- Visible upper body of a pool cleaner, styled as a pick-up truck; 20,000 a year. Sun, chlorine, salt.
- Datum: z from the pool floor, x from the centre plane, y rearward.
- Stands on a deck at z = 139. Four 4.2 mm screws come from below at (±66, −60) and (±76, 84), into sockets 9 mm wide.
- The rim stands between a floor plate, z = 60 to 63, and a bumper whose ledge lies at z = 60, with 0.6 mm to each side.
- A hose cone turns at (0, 31): about 40 mm across at z = 158, top at 214.3. Its thrust ring, 46 to 50 mm across, ends at z = 158.2 and must be held down. The hose cuff, 52 mm across, reaches down to z = 182.
- A steering gear turns on a plain shaft at (−11.3, 87.4). Its hub, 7.6 mm across, ends at z = 158.9 and must be held down too.
- A handle stands at z = 166 with 7 mm spigots at (±87.5, 120), held by screws with 9 mm washers from inside; 150 N upward.
- A grille, 124 × 76.6, leans back 12° about (0, −94.1, 119.4), on four snap tabs.
- Two foam floats, 51 high, lie on the deck at x = ±52 to ±95 and push up with 1 N each.
- A screen behind the back wall, 92 wide and up to z = 133, must be brushed from outside.
- Trapped air must escape.

The shell has to look right, stand years of sun and carry the lifting load. ASA keeps its colour outdoors, and one moulding gives bonnet, cab, load bed and arches together. The walls, 2.8 mm thick, lean inward as they rise, so the shell leaves a straight-pull mould. A side core forms the grille's slots. The notch that bares the screen is open at the rim, so the main core forms it.

The roof stands at 196, above the foot of the cuff, so the cone sits in a well 58 mm wide at the top and 56 at the bottom. The well's underside at 158.5 holds the thrust ring down with 0.3 mm of play. The load bed's underside at 159.2 does the same for the steering gear, also with 0.3 mm.

Four bosses run down to the deck with 3.5 mm pilot holes. At the handle, 75 N a side bears on the ring between a 7.2 mm hole and the 9 mm washer: 75 / 23 mm² = 3.3 MPa. Two ribs under the roof stop each float. Thirteen slots round the well and in the bed let the air out, and one more opens behind the grille. The three notches in the bonnet's front edge are blind: they stop 0.7 mm above the hollow, whose air rises along the slope to the roof.

CAD program (build123d, mm):

```python
"""Top shell."""

import functools
import math
from build123d import *

DRAFT, PIN_DRAFT = 0.7, 0.55
PILOT = 3.5
BOSS = 8.6
CONE_Y = 31
SHELL_ROWS = [(60, 116.6, 97.6, -106.6), (80, 115.6, 96.6, -105.5), (100, 114.4, 95.3, -103.3), (120, 112.5, 93.5, -99.7),
              (140, 109.4, 90.9, -94.4), (160, 104.2, 87.3, -87.7), (180, 96.8, 82.5, -79.8), (200, 87.6, 76.5, -71)]
SHELL_WALL, SHELL_RIM, SHELL_BACK, BACK_BOW = 2.8, 60.3, 134.5, 4
BONNET_Z, BONNET_Y, BONNET_FALL = 163, -44, 9.6
SCREEN_Y, SCREEN_RAKE = -44.5, 48
ROOF_Z, CAB_BACK, CAB_RAKE = 196, 77.5, 9.5
BED_Z, PAD_Z, PAD_Y, PAD_X = 162, 166, 97.5, 47
EDGE_R = 4.5
PANE = 1  # windows and lamps stand proud by this
SIDE_WINDOWS = [[(-32, 157, 1), (36, 157, 1), (34.3, 188, 2), (-1.5, 188, 2)], [(46.3, 157, 1), (64.5, 157, 1), (60, 188, 2), (46.9, 188, 2)]]
ARCH_Y, ARCH_HALF, ARCH_FOOT, ARCH_TOP, ARCH_BAND = (-30, 81), 45, 90, 132, 19
BELT = ((-73, 141.3), (133, 147.8))
WELL_D, WELL_Z, WELL_HOLE = 56, 158.5, 42
VENT_R, VENT_ANGLES, VENT = 36, (-30, 0, 30, 60), (6.5, 3)
BED_VENTS = [(-57, 128), (-28, 129), (0, 129), (28, 129), (57, 128)]
NOTCH_X = (-43, 0, 43)
SHELL_SCREWS = [(x, y) for y, half in ((-60, 66), (84, 76)) for x in (-half, half)]
GRILLE_W = 124
GRILLE_H = 76.6
GRILLE_R = 13
GRILLE_RAKE = 12
GRILLE_AT = (0, -94.1, 119.4)  # middle of its seat
TAB_X, TAB_Y, TAB_W, TAB_T, BARB = 57, 17, 8, 1.6, 0.6  # snap tabs
HANDLE_SCREWS = [(-87.5, 120), (87.5, 120)]
PLATE = 3
DECK_Z = 136
DECK_TOP = DECK_Z + PLATE
SCREEN_W = 92
SCREEN_TOP = 133
GRILLE_VENT_Z = 153
FLOAT_X = 52.5
FLOAT_Y = 30
FLOAT_SIZE = (42, 64, 51)


def polar(r, angle, about=(0, 0)):
    return about[0] + r * math.cos(math.radians(angle)), about[1] + r * math.sin(math.radians(angle))


def tan(angle):
    return math.tan(math.radians(angle))


def bearing_of(a, b):
    return math.degrees(math.atan2(b[1] - a[1], b[0] - a[0]))


CONE_AT = (0, CONE_Y)
GRILLE_SEAT = Plane(GRILLE_AT, (1, 0, 0), (0, -1, tan(GRILLE_RAKE)))
SIDE = Plane.YZ  # sketches in (y, z), extruded along +x
FRONT = Plane.XZ  # sketches in (x, z), extruded along -y


def outline(points, inset=0.0):
    """A closed outline through corners (u, v) or (u, v, radius), anticlockwise, moved inward by inset."""
    ends = []
    for before, corner, after in zip([points[-1], *points], points, [*points[1:], points[0]]):
        p = Vector(corner[:2])
        a, b = (p - Vector(before[:2])).normalized(), (Vector(after[:2]) - p).normalized()
        turn = math.atan2(a.cross(b).Z, a.dot(b))
        inward = Vector(-a.Y - b.Y, a.X + b.X).normalized()
        p += inward * (inset / math.cos(turn / 2))
        r = max(corner[2] - math.copysign(1, turn) * inset, 0.2) if len(corner) > 2 and corner[2] else 0
        reach = r * abs(math.tan(turn / 2))
        ends.append((p - a * reach, p + inward * math.copysign(r / math.cos(turn / 2) - r, turn), p + b * reach, r))
    edges = []
    for (start, middle, end, r), following in zip(ends, [*ends[1:], ends[0]]):
        edges += [Edge.make_three_point_arc(start, middle, end)] if r else []
        edges.append(Edge.make_line(end, following[0]))
    return Wire(edges)


def rect(u0, u1, v0, v1, r=0.0):
    (u0, u1), (v0, v1) = sorted((u0, u1)), sorted((v0, v1))
    return [(u0, v0, r), (u1, v0, r), (u1, v1, r), (u0, v1, r)]


def drafted(points, start, end, draft=DRAFT, on=Plane.XY, inset=0.0):
    """The outline drawn from level start to level end, narrowing by the draft."""
    return Solid.make_loft([on.offset(start).location * outline(points, inset), on.offset(end).location * outline(points, inset + abs(end - start) * tan(draft))], True)


def tapered(at, d, start, end, draft=DRAFT, on=Plane.XY):
    """A round post of diameter d at level start, narrowing by the draft to level end."""
    base = Plane(on.from_local_coords((*at, start)), on.x_dir, on.z_dir * math.copysign(1, end - start))
    height = abs(end - start)
    return Solid.make_cone(d / 2, d / 2 - height * tan(draft), height, base) if draft else Solid.make_cylinder(d / 2, height, base)


def slot(at, length, width, angle=0):
    """Corners of a slot with round ends."""
    return [(*polar(math.hypot(u, v), angle + bearing_of((0, 0), (u, v)), at), r) for u, v, r in rect(-length / 2, length / 2, -width / 2, width / 2, width / 2 - 0.05)]


def plan(row, inset=0.0, z=None, prow=0.0):
    """The shell's outline at one of its rows: a bowed front, round front corners, sides that widen to the rear, and a bowed back. A prow creases the front in its middle."""
    level, wide, narrow, front = row
    z = level if z is None else z
    radius, back = 35 - (level - 60) / 15, SHELL_BACK - (level - 60) * tan(1.5)
    centre = (narrow - radius * math.cos(math.radians(12)), front + 1.8 + radius)
    corner = [polar(radius - inset, a, centre) for a in (-86.5, -68, -49, -30, -12)]
    widen = lambda share, y: (narrow + (wide - narrow) * share - inset, y)
    half = [(0, front + inset), (centre[0] * 0.55, front + 0.5 + inset), *corner, widen(0.35, corner[-1][1] * 0.6), widen(0.76, -5), widen(0.96, 40), widen(1, 85), widen(1, back - inset)]
    steps = [0, 34, 64, 75, 86, 97, 108, 138, 178, 223, 268, 316]
    points = [(-x, y, z) for x, y in half[:0:-1]] + [(x, y, z) for x, y in half]
    sides = [Edge.make_spline(points, parameters=[-s for s in steps[:0:-1]] + steps)]
    if prow:
        left = Edge.make_spline([(0, front + inset - prow, z), *points[len(half):]], [(1, tan(3.2), 0), (0, 1, 0)], parameters=steps, scale=False)
        sides = [left.mirror(SIDE), left]
    return Wire([*sides, Edge.make_three_point_arc(points[-1], (0, back + BACK_BOW - inset, z), points[0])])


@functools.cache
def walls(inset=0.0):
    """The body inside the shell's upright walls."""
    lean = [math.hypot(1, (b[1] - a[1]) / (b[0] - a[0])) for a, b in zip([SHELL_ROWS[0], *SHELL_ROWS], [*SHELL_ROWS[1:], SHELL_ROWS[-1]])]
    return Solid.make_loft([plan(row, inset * k) for row, k in zip(SHELL_ROWS, lean)])


@functools.cache
def wall_face():
    return walls().faces().sort_by(SortBy.AREA)[-1]


def wall_x(y, z):
    return max(point.X for point, _ in wall_face().find_intersection_points(Axis((0, y, z), (1, 0, 0))))


def bonnet_z(x, y):
    return BONNET_Z - x * x / 2000 + (y - BONNET_Y) * tan(BONNET_FALL)


def screen_y(x, z):
    return SCREEN_Y + x * x / 1700 + (z - 160) * tan(SCREEN_RAKE)


def side_view(x, inset):
    """Bonnet, windscreen, roof, back of the cab and load bed, as they run at x."""
    roof = ROOF_Z - x * x / 4400
    back = lambda z: CAB_BACK - x * x / 1250 - (z - BED_Z) * tan(CAB_RAKE)
    scuttle = 160 + (bonnet_z(x, screen_y(x, 160)) - 160) / (1 - tan(BONNET_FALL) * tan(SCREEN_RAKE))
    points = [(-130, 40), (160, 40), (160, PAD_Z), (PAD_Y, PAD_Z), (PAD_Y - 0.6, BED_Z), (back(BED_Z), BED_Z), (back(roof), roof, 6), (screen_y(x, roof), roof, 14), (screen_y(x, scuttle), scuttle), (-130, bonnet_z(x, -130))]
    return SIDE.offset(x).location * outline(points, inset)


def back_corners(body):
    return [e for e in body.edges() if e.center().Y > 125 and abs(e.center().X) > 100 and abs(e.tangent_at(0.5).Z) > 0.9]


@functools.cache
def skin(inset=0.0):
    """The outside of the truck body, or with inset its inside."""
    with BuildPart() as body:
        add(walls(inset))
        add(Solid.make_loft([side_view(x, inset) for x in (-125, 0, 125)]), mode=Mode.INTERSECT)
        side = max(body.faces(), key=lambda face: len(face.edges()))
        fillet([e for e in side.edges() if e.center().Z > 140 and e.center().Y < CAB_BACK - 5], EDGE_R - inset * 0.8)
        fillet(back_corners(body), 4.5 - inset)
    return body.part.solid()


def bonnet_bulge(inset=0.0):
    """The raised middle of the bonnet, from the grille's top to the windscreen."""
    sections = []
    for y, rise, shoulder, half in ((-92, 4, 14, 62), (-34, -0.3, 4, 61.5)):
        top = lambda x: bonnet_z(x * 0.55, y) + rise - inset if y < -60 else bonnet_z(x, y) + rise + 0.2 - inset
        inner, outer, foot = half - shoulder, half - inset, bonnet_z(half, y) - 2 - inset
        right = [Edge.make_spline([(inner, y, top(inner)), (outer, y, foot)], [(1, 0, -0.04), (0.45 if y < -60 else 1, 0, -1)]), Edge.make_line((outer, y, foot), (outer - 8, y, foot - 0.4))]
        sections.append(Wire([Edge.make_three_point_arc((-inner, y, top(inner)), (0, y, top(0)), (inner, y, top(inner))), *right,
                              Edge.make_line((outer - 8, y, foot - 0.4), (8 - outer, y, foot - 0.4)), *[e.mirror(SIDE) for e in right[::-1]]]))
    return Solid.make_loft(sections, True)


def above(z):
    """All that rises straight from the wall at level z: it gives raised panes a lower edge that leaves the mould."""
    low, high = next((a, b) for a, b in zip(SHELL_ROWS, SHELL_ROWS[1:]) if b[0] > z)
    row = [a + (b - a) * (z - low[0]) / (high[0] - low[0]) for a, b in zip(low, high)]
    return Solid.make_loft([plan(row, -0.15, z - 8), plan(row, 0.6, z + 35)], True)


def panes():
    """The left side windows and headlamp."""
    glass = [walls(-PANE) & drafted(window, 84, 112, 0, SIDE) & above(window[0][1] + 1) for window in SIDE_WINDOWS]
    lamp = walls(-PANE) & drafted([(60, 114), (90.5, 114), (87, 131), (81.7, 143.8, 1), (60, 143.8)], 72, 110, 0, FRONT) & above(117)
    return [*glass, lamp]


def windscreen():
    rake = Vector(0, -1, tan(SCREEN_RAKE)).normalized()
    section = lambda x: Wire.make_polygon([Vector(x, screen_y(x, z), z) + rake * proud for z, proud in ((157, -1), (157, PANE), (187.6, PANE), (187.6, -1))])
    return Solid.make_loft([section(x) for x in (-95, 0, 95)]) & drafted([(-87.5, -52), (87.5, -52), (79, -6), (-79, -6)], 150, 195, 0)


def wheel_arch(middle):
    """A soft flare on the left side: a ledge along its outer edge, from which it falls back into the wall."""
    sections = []
    for angle in range(0, 181, 15):
        u, v = (math.copysign(abs(c) ** 0.6, c) for c in polar(1, angle))
        v = (v + 2 * math.sin(math.radians(angle)) * (1 - v) ** 2) / (1 + 2 * (1 - v) ** 2) if angle % 180 else 0
        outer, inner = Vector(0, middle + ARCH_HALF * u, ARCH_FOOT + (ARCH_TOP - ARCH_FOOT) * v), Vector(0, middle + (ARCH_HALF - ARCH_BAND) * u, ARCH_FOOT + (ARCH_TOP - ARCH_FOOT - ARCH_BAND) * v)
        at = lambda share, proud: (p := outer + (inner - outer) * share) + Vector(wall_x(p.Y, p.Z) + proud, 0, 0)
        rise = 1.4 * v - 0.3
        toe, crest, heel = at(0, -0.5), at(0.26, rise), at(1, -0.35)
        sections.append(Wire([Edge.make_spline([toe, crest], [at(0.1, rise) - toe, heel - crest]), *Wire.make_polygon([crest, heel, at(1, -1.5), at(0, -1.5), toe], close=False).edges()]))
    return Solid.make_loft(sections)


def belt_line():
    """The groove along the left side; its upper flank stands upright."""
    (y0, z0), (y1, z1) = BELT
    sections = []
    for y in (y0, -55, -35, -12, 15, 45, 75, 105, y1 + 4):
        z = z0 + (z1 - z0) * (y - y0) / (y1 - y0)
        x = wall_x(min(y, y1 - 4), z + 6)
        sections.append(Wire.make_polygon([(x + 3, y, z - 0.8), (x + 0.1, y, z + 0.8), (x - 0.1, y, z + 10), (x + 3, y, z + 10)]))
    return Solid.make_loft(sections)


def hollows(grown=0.0):
    """The well for the hose cuff, the grille's seat and the low middle of the load bed; with grown, as they stand into the shell."""
    half = GRILLE_W / 2 + 0.3
    seat = [(-half + 1, -GRILLE_H / 2 - 0.3, GRILLE_R), (half - 1, -GRILLE_H / 2 - 0.3, GRILLE_R), (half + 0.4, 50), (-half - 0.4, 50)]
    return [tapered(CONE_AT, WELL_D + 2 + 2 * grown, 200, WELL_Z + SHELL_WALL - grown, 1.2),
            drafted(seat, -grown, 20, -1, GRILLE_SEAT, -grown),
            drafted(rect(-PAD_X, PAD_X, 90, 150), BED_Z - grown, 172, -20, inset=-grown)]


def tab_slots(start, end):
    """The four slots in the grille's seat and the vent at its top, from y = -start to -end."""
    levels = [GRILLE_SEAT.from_local_coords((0, v, -SHELL_WALL / 2)).Z for v in (-TAB_Y, TAB_Y)]
    slots = [rect(way * (TAB_X - TAB_T - BARB - 0.4), way * (TAB_X + 0.1), z - TAB_W / 2 - 0.6, z + TAB_W / 2 + 0.6) for way in (-1, 1) for z in levels]
    return [drafted(points, start, end, 0, FRONT) for points in (*slots, rect(10, 20, GRILLE_VENT_Z - 1.5, GRILLE_VENT_Z + 1.5))]


SCREEN_NOTCH = [(-SCREEN_W / 2, 55), (SCREEN_W / 2, 55), (SCREEN_W / 2 - 2, SCREEN_TOP, 6), (2 - SCREEN_W / 2, SCREEN_TOP, 6)]  # in the back wall: it bares the whole screen, to be brushed from outside

roofs = [bonnet_z(x, y) if y < 0 else BED_Z for x, y in SHELL_SCREWS]
with BuildPart() as room:
    add([skin(SHELL_WALL), bonnet_bulge(SHELL_WALL)])
    # Two ribs under the roof hold each float down
    ribs = [drafted(rect(way * (FLOAT_X + u) - 0.7, way * (FLOAT_X + u) + 0.7, FLOAT_Y - 20, FLOAT_Y + 20), DECK_TOP + FLOAT_SIZE[2], ROOF_Z, -DRAFT) for way in (-1, 1) for u in (8, 22)]
    add([*hollows(SHELL_WALL), *ribs, *[tapered(at, BOSS - 0.2, DECK_TOP, roof, -DRAFT) for at, roof in zip(SHELL_SCREWS, roofs)]], mode=Mode.SUBTRACT)
with BuildPart() as shell:
    add(skin())
    reliefs = [*panes(), *map(wheel_arch, ARCH_Y)]
    add([bonnet_bulge(), windscreen(), *reliefs, *[relief.mirror(SIDE) for relief in reliefs]])
    add([belt := belt_line(), belt.mirror(SIDE), *hollows(), drafted(rect(-130, 130, -120, 150), 50, SHELL_RIM, 0)], mode=Mode.SUBTRACT)
    fillet([e for e in shell.edges() if e.center().Z > ROOF_Z - 1 and math.dist(tuple(e.center())[:2], CONE_AT) < WELL_D / 2 + 2 and e.length > 20], 2)
    add(room.part, mode=Mode.SUBTRACT)
    # Air vents at the high places, round the well and in the load bed; then three blind notches in the bonnet's front edge
    vents = [drafted(slot(polar(VENT_R, a, CONE_AT), *VENT, a + 90), ROOF_Z + 1, ROOF_Z - 5, 0) for angle in VENT_ANGLES for a in (angle, 180 - angle)]
    vents += [drafted(slot(at, 8, VENT[1]), PAD_Z + 1, BED_Z - 5, 0) for at in BED_VENTS]
    vents += [drafted(slot((x, -86), 8, 4.5, 90), 164, bonnet_z(x * 0.55, -85) + 1.7, 0) for x in NOTCH_X]
    holes = [tapered(at, PILOT, DECK_TOP, roof - SHELL_WALL, PIN_DRAFT) for at, roof in zip(SHELL_SCREWS, roofs)]
    holes += [tapered(at, BOSS - 1.4, PAD_Z + 1, PAD_Z - 5, 0) for at in HANDLE_SCREWS]
    holes += [tapered(CONE_AT, WELL_HOLE, WELL_Z - 1, WELL_Z + 5, 0), drafted(SCREEN_NOTCH, -145, -128, 0, FRONT)]
    add([*vents, *holes, *tab_slots(80, 110)], mode=Mode.SUBTRACT)

result = shell.part
```
